This cover closes the underside of a drone's body. Datum: centre of the deck's top, x ahead, z up, in mm.
- Meets the upper shells at z 0; half outline (124, 46), (101, 70), (−103, 70), (−133, 44), corners 6.
- Screws to a plate at z −37: M3 nuts at (−115, ±30), (−32, ±50), (105, ±25).
- Clears screw heads, 5.7 wide and 1.7 high, at (−125, ±20), (−84, ±57), (58, ±57), (116.5, ±21); 9 mm bosses down to z −39 at (22, ±54), (74, ±54); an 11.5 mm nut at (−8, 0).
- Clears 28 mm arms from (108, ±51, −22) heading ±58° and (−117, ±47, −16) heading ±128°; 26 mm leg pads, centred on x 0, y ±62–72, with four more of these screw heads under them at (±8.5, ±66.5).
- Holds a 12 mm beacon at (−55, 0) and a camera: ears (−110.5, ±19, −32), lenses 9 mm at (−98, ±35), 7 mm at (−98, ±6), behind 1 mm panes.
- Drizzle; 60 yearly.

The cover carries only a camera and a beacon, but it must dodge arms, legs, bosses and screw heads. At 60 a year that suits sintered PA12, and the open side lets the powder out.

Walls and floor are 2 mm. The floor lies against the plate, so the 1.7 mm screw heads sink into 6.4 mm holes and don't hold the shell off. Square fairings, 32.8 mm wide, enclose the arm roots. Inside each, a U open at the top leaves 0.4 mm round the arm, so the shell lifts on from below with the arms in place. Sides and floor are cut away at the leg pads, which clears the four screw heads there too.

Two posts, 6 mm in diameter and 5 mm high, meet the camera's ears and take self-forming screws. Round each lens a raised rim gives the pane a recessed seat with 0.15 mm of play all round, room for a closed bead of adhesive against drizzle. Below z −21 the sides turn inward.

The part in CadQuery (millimetres):

```python
"""Bottom shell."""

import math

import cadquery as cq

FRONT_X, FRONT_Y, FRONT_Z, FRONT_HEADING, FRONT_LENGTH = 298, 355, 275, 58, 298
REAR_X, REAR_Y, REAR_Z, REAR_HEADING, REAR_LENGTH = -313, 298, 281, 128, 258
ARMS = [  # x, y, z, heading, length
    (FRONT_X, -FRONT_Y, FRONT_Z, -FRONT_HEADING, FRONT_LENGTH),  # front right
    (FRONT_X, FRONT_Y, FRONT_Z, FRONT_HEADING, FRONT_LENGTH),  # front left
    (REAR_X, REAR_Y, REAR_Z, REAR_HEADING, REAR_LENGTH),  # rear left
    (REAR_X, -REAR_Y, REAR_Z, -REAR_HEADING, REAR_LENGTH),  # rear right
]
BARREL_D = 28
SOCKET_LENGTH = 60
DECK_Z = 297
SHELL_FLOOR = -37
BELLY = -39
WALL = 2
SIDE, NOSE, TAIL, SHOULDER, NOSE_HALF = 70, 124, -133, 101, 46
PLAN = [(NOSE, NOSE_HALF), (SHOULDER, SIDE), (-103, SIDE), (TAIL, 44)]  # left half: x, y
PLAN_CORNER = 6
FRAME_SIDE = 62
LEG_PAD_Y = 72
LEG_PAD_HALF = 13
HARD_POINTS, HARD_POINT_D = [(x, y) for x in (22, 74) for y in (54, -54)], 9
WALL_SCREWS = [(x, s * y) for x, y in ((-125, 20), (-84, 57), (58, 57), (116.5, 21)) for s in (1, -1)]  # the belly plate's
SHELL_SCREWS = [(x, s * y) for x, y in ((-115, 30), (-32, 50), (105, 25)) for s in (1, -1)]
SEAM_X, CREASE_Z, CHINE, FAIRING = 35, -21, 4.5, BARREL_D / 2 + 2.4
VISION_BAR, VISION_LENS, VISION_EAR, END_BASE = 11, 2.5, 12.5, 70
BOTTOM_VISION_X = -98
BOTTOM_BEACON_X = -55
CAMERA_D, RANGER_D, PANE, PANE_SEAT, PANE_LAP, BEZEL = 9, 7, 1, 0.3, 1.5, 1.1  # a pane is bonded all round into a bezel before each lens
PAYLOAD_HOLE = (-8, 0)
CLEAR = {2: 2.4, 2.5: 2.9, 3: 3.4, 4: 4.5}
PILOT = {2.2: 1.7, 2.9: 2.3}  # for screws that form their own thread
SIDES = (-1, 1)
VISION_IN = VISION_BAR / 2 + VISION_LENS

# Two cameras and the two eyes of the infrared ranger: place and diameter.
WINDOWS = [
    ((BOTTOM_VISION_X, y), d)
    for y, d in ((-END_BASE / 2, CAMERA_D), (-6, RANGER_D), (6, RANGER_D), (END_BASE / 2, CAMERA_D))
]


def arm_seat(x, y, z, heading, length):
    """Where an arm's socket seats: z outward along the arm, y up."""
    c, s = math.cos(math.radians(heading)), math.sin(math.radians(heading))
    reach = length + SOCKET_LENGTH
    return cq.Plane(
        origin=(x - reach * c, y - reach * s, z - DECK_Z),
        xDir=(-s, c, 0),
        normal=(c, s, 0),
    )


def level(z):
    return cq.Workplane("XY", origin=(0, 0, z))


def pegs(points, z, d, length):
    return level(z).pushPoints(points).circle(d / 2).extrude(length)


def shell_section(wall, corner):
    """Across the bottom shell: upright sides that turn in below a crease."""
    half = [(SIDE - wall, 0), (SIDE - wall, CREASE_Z), (SIDE - CHINE - 0.8 * wall, BELLY + wall)]
    return (
        cq.Workplane("YZ", origin=(TAIL, 0, 0))
        .polyline([*half, *[(-y, z) for y, z in reversed(half)]])
        .close()
        .extrude(NOSE - TAIL)
        .edges("|X")
        .edges("<Z")
        .fillet(corner)
    )


plan = [*PLAN, *[(x, -y) for x, y in reversed(PLAN)]]
shell = (
    level(BELLY)
    .polyline(plan)
    .close()
    .extrude(-BELLY)
    .edges("|Z")
    .fillet(PLAN_CORNER)
    .intersect(shell_section(0, 3))
)

seats = [arm_seat(*arm) for arm in ARMS]
for seat in seats:  # square fairings at the arm roots
    top = -seat.origin.z - 3
    fairing = (
        cq.Workplane(seat)
        .workplane(offset=2)
        .polyline([(-FAIRING, -FAIRING), (FAIRING, -FAIRING), (FAIRING, top), (-FAIRING, top)])
        .close()
        .extrude(22)
        .edges(cq.selectors.ParallelDirSelector(seat.zDir))
        .edges("<Z")
        .fillet(5)
    )
    shell = shell.union(fairing)

cavity = (
    level(SHELL_FLOOR)
    .polyline(plan)
    .close()
    .offset2D(-WALL)
    .extrude(-SHELL_FLOOR)
    .edges("|Z")
    .fillet(PLAN_CORNER - WALL)
    .intersect(shell_section(WALL, 1))
)
shell = shell.cut(cavity)

cradle_r = BARREL_D / 2 + 0.4
for seat in seats:  # a U, open upward, round each arm's socket
    cradle = (
        cq.Workplane(seat)
        .moveTo(-cradle_r, 30)
        .lineTo(-cradle_r, 0)
        .threePointArc((0, -cradle_r), (cradle_r, 0))
        .lineTo(cradle_r, 30)
        .close()
        .extrude(26)
    )
    shell = shell.cut(cradle)

pad_in = FRAME_SIDE + 0.5
for s in SIDES:
    leg_pad = (
        level(BELLY)
        .center(0, s * (pad_in + LEG_PAD_Y) / 2)
        .rect(2 * (LEG_PAD_HALF + 1), LEG_PAD_Y - pad_in)
        .extrude(-BELLY)
    )
    seam = level(BELLY).center(SEAM_X, s * (SIDE - 0.3)).rect(1, 0.6).extrude(-BELLY)  # panel seam
    shell = shell.cut(leg_pad).cut(seam)

# Two posts from the floor to the ears of the vision module.
ears = [(BOTTOM_VISION_X - VISION_EAR, s * (END_BASE / 2 - 16)) for s in SIDES]
post_top = BELLY + VISION_IN - 1
shell = shell.union(pegs(ears, SHELL_FLOOR, 6, post_top - SHELL_FLOOR))
shell = shell.cut(pegs(ears, post_top, PILOT[2.2], -5.2))

# Raised rims with a seat for a pane, and the lenses' holes through the wall.
for place, d in WINDOWS:
    shell = shell.union(pegs([place], BELLY, d + 2 * (PANE_LAP + BEZEL), -(PANE_SEAT + PANE)))
for place, d in WINDOWS:
    shell = shell.cut(pegs([place], BELLY - PANE_SEAT, d + 2 * PANE_LAP + 0.3, -PANE))
    shell = shell.cut(pegs([place], BELLY - PANE_SEAT, d + 0.5, PANE_SEAT + WALL))

for points, d in (
    (HARD_POINTS, HARD_POINT_D + 0.6),
    (WALL_SCREWS, 6.4),
    (SHELL_SCREWS, CLEAR[3]),
    ([(BOTTOM_BEACON_X, 0)], 12.2),
    ([PAYLOAD_HOLE], 17),
):
    shell = shell.cut(pegs(points, BELLY, d, WALL))

result = shell
```
